- Job: hold a gear motor and a line spool in line on top of a frame corner.
- Datum: the post's axis in the corner's flat top face. x points inward, z up, right-handed.
- Corner: two M3 threads at (-10, 1) and (12, 6).
- Spool: axis along y at x = 37, z = 14.2. It is 25 mm long with its middle at y = 1.1; flanges 24 mm, core 18 mm over 22 mm. It goes in already wound.
- The line drops at x = 45.8 to an eyelet at y = 0, 37 mm under the top face, and leans up to 10 degrees along y as it winds. It is 0.4 mm thick and must stay in its groove when slack.
- Gearbox: 22.4 mm high, face at y = -14.2, with a 7 mm collar round the shaft and a 4 mm peg 11 mm behind it. Two M3 screws, 20.6 mm behind the shaft and 8.75 mm above and below it, reach 6.2 mm past the face.
- A 3 x 7 x 3 mm ball bearing carries the spool's far end.
- Load: 11 N line pull, 0.1 N m.
- Four a year, used indoors.

The shaft and the bearing must line up, so one piece holds both. It is printed in PETG on its base, and the bearing's seat is then reamed from outside, in line with the motor's hole.

- The base is 3 mm thick: the gearbox's half height of 11.2 mm then puts the axle at 14.2 mm with the gearbox resting on it. The base is open under the spool's flanges, which dip below its top.
- The motor's wall is 2.5 mm, which leaves 0.3 mm to the flange. Only round the gearbox's screws does it grow to 7 mm, to hold 5 mm inserts.
- The cheek is 4.5 mm thick. Its 6.97 mm seat grips the bearing against a 1.5 mm lip.
- The top is open, so the wound spool drops in before the bearing is pressed home.
- A saddle under the core stays 0.35 mm off it, less than the line's thickness, and so keeps slack turns in the groove.

The part in CadQuery (millimetres):

```python
"""Winch mount."""

import cadquery as cq

AXLE_X, AXLE_Z = 37, 14.2
SPOOL_D, FLANGE_D, SPOOL_W, FLANGE_T = 18, 24, 22, 1.5
GROOVE_PITCH = 0.75
DEAD_TURNS = 3
SPOOL_GAP, KEEPER_GAP, KEEPER_LIP = 0.3, 0.35, 6  # beside the flanges and over the keeper, both narrower than the line
BASE_T, BASE_BACK, BASE_SIDE = 3, -16, -31
WALL_T, WALL_H, WALL_R, WALL_FROM, WALL_TO = 2.5, 27, 12, 10, 46
WALL_BOSS_T, WALL_BOSS_W = 7, 13
CHEEK_T, CHEEK_R, CHEEK_LIP_D = 4.5, 6.5, 5.6
MOUNT_SCREWS = [(-10, 1), (12, 6)]
M3_CLEAR, M3_SINK_D = 3.5, 6.8
INSERT_D = 4
BEARING_W = 3
BEARING_SEAT = 6.97
SPOOL_HALF = SPOOL_W / 2 + FLANGE_T
SPOOL_Y = DEAD_TURNS * GROOVE_PITCH / 2  # the working turns are centred over the eyelet
WALL_Y = SPOOL_Y - SPOOL_HALF - SPOOL_GAP - WALL_T
CHEEK_Y = SPOOL_Y + SPOOL_HALF + SPOOL_GAP
GEARBOX_HOLE_X, GEARBOX_HOLE_Z = -20.6, 8.75
PEG_X, PEG_D, COLLAR_D = -11, 4, 7


def across(y):
    """The XZ plane moved to y; its normal points to -y."""
    return cq.Workplane("XZ", origin=(0, y, 0))


spool_back = AXLE_X - FLANGE_D / 2 - 1
wall_face = WALL_Y + WALL_T
cheek_back = CHEEK_Y + CHEEK_T

base = (
    cq.Workplane("XY")
    .polyline([
        (BASE_BACK, WALL_Y), (WALL_FROM, WALL_Y), (WALL_FROM, BASE_SIDE), (WALL_TO, BASE_SIDE),
        (WALL_TO, wall_face), (spool_back, wall_face), (spool_back, CHEEK_Y), (AXLE_X, CHEEK_Y),
        (AXLE_X, cheek_back), (0, cheek_back), (BASE_BACK, CHEEK_Y / 2),
    ])
    .close()
    .extrude(BASE_T)
)
wall = (
    cq.Workplane("XY", origin=(WALL_FROM, WALL_Y, 0))
    .box(WALL_TO - WALL_FROM, WALL_T, WALL_H, centered=False)
    .edges(">X and >Z")
    .fillet(WALL_R)
)
wall_boss = cq.Workplane("XY", origin=(WALL_FROM, WALL_Y, 0)).box(WALL_BOSS_W, WALL_BOSS_T, WALL_H, centered=False)
cheek = (
    across(CHEEK_Y)
    .moveTo(spool_back - 4, 0)
    .lineTo(AXLE_X + CHEEK_R, 0)
    .lineTo(AXLE_X + CHEEK_R, AXLE_Z)
    .threePointArc((AXLE_X, AXLE_Z + CHEEK_R), (AXLE_X - CHEEK_R, AXLE_Z))
    .lineTo(spool_back - 4, BASE_T)
    .close()
    .extrude(-CHEEK_T)
)
# keeper: a saddle between the flanges holds slack turns in their groove
keeper = (
    across(SPOOL_Y)
    .moveTo(spool_back, 0)
    .rect(AXLE_X + KEEPER_LIP - spool_back, AXLE_Z, centered=False)
    .extrude(SPOOL_W / 2 - 2 * SPOOL_GAP, both=True)
    .cut(
        across(SPOOL_Y)
        .moveTo(AXLE_X, AXLE_Z)
        .circle(SPOOL_D / 2 + KEEPER_GAP)
        .extrude(SPOOL_W / 2, both=True)
    )
)
# the gearbox's collar and peg, and the inserts for its two screws
gearbox_holes = (
    across(WALL_Y)
    .pushPoints([(AXLE_X, AXLE_Z)])
    .circle(COLLAR_D / 2 + 0.2)
    .pushPoints([(AXLE_X + PEG_X, AXLE_Z)])
    .circle(PEG_D / 2 + 0.2)
    .pushPoints([(AXLE_X + GEARBOX_HOLE_X, AXLE_Z + z) for z in (GEARBOX_HOLE_Z, -GEARBOX_HOLE_Z)])
    .circle(INSERT_D / 2)
    .extrude(-WALL_BOSS_T)
)
mount = base.union(wall).union(wall_boss).union(cheek).union(keeper).cut(gearbox_holes)

# seat of the 683 bearing, which is pressed in from outside against its lip
seat_mouth = cq.Solid.makeCone(
    BEARING_SEAT / 2 + 0.3, BEARING_SEAT / 2, 0.3,
    cq.Vector(AXLE_X, cheek_back, AXLE_Z), cq.Vector(0, -1, 0),
)
mount = (
    mount.copyWorkplane(cq.Workplane("ZX", origin=(0, cheek_back, 0)))
    .pushPoints([(AXLE_Z, AXLE_X)])
    .cboreHole(CHEEK_LIP_D, BEARING_SEAT, BEARING_W, CHEEK_T)
    .cut(cq.Workplane(obj=seat_mouth))
)
mount = (
    mount.copyWorkplane(cq.Workplane("XY", origin=(0, 0, BASE_T)))
    .pushPoints(MOUNT_SCREWS)
    .cskHole(M3_CLEAR, M3_SINK_D, 90, BASE_T)
)

result = mount
```
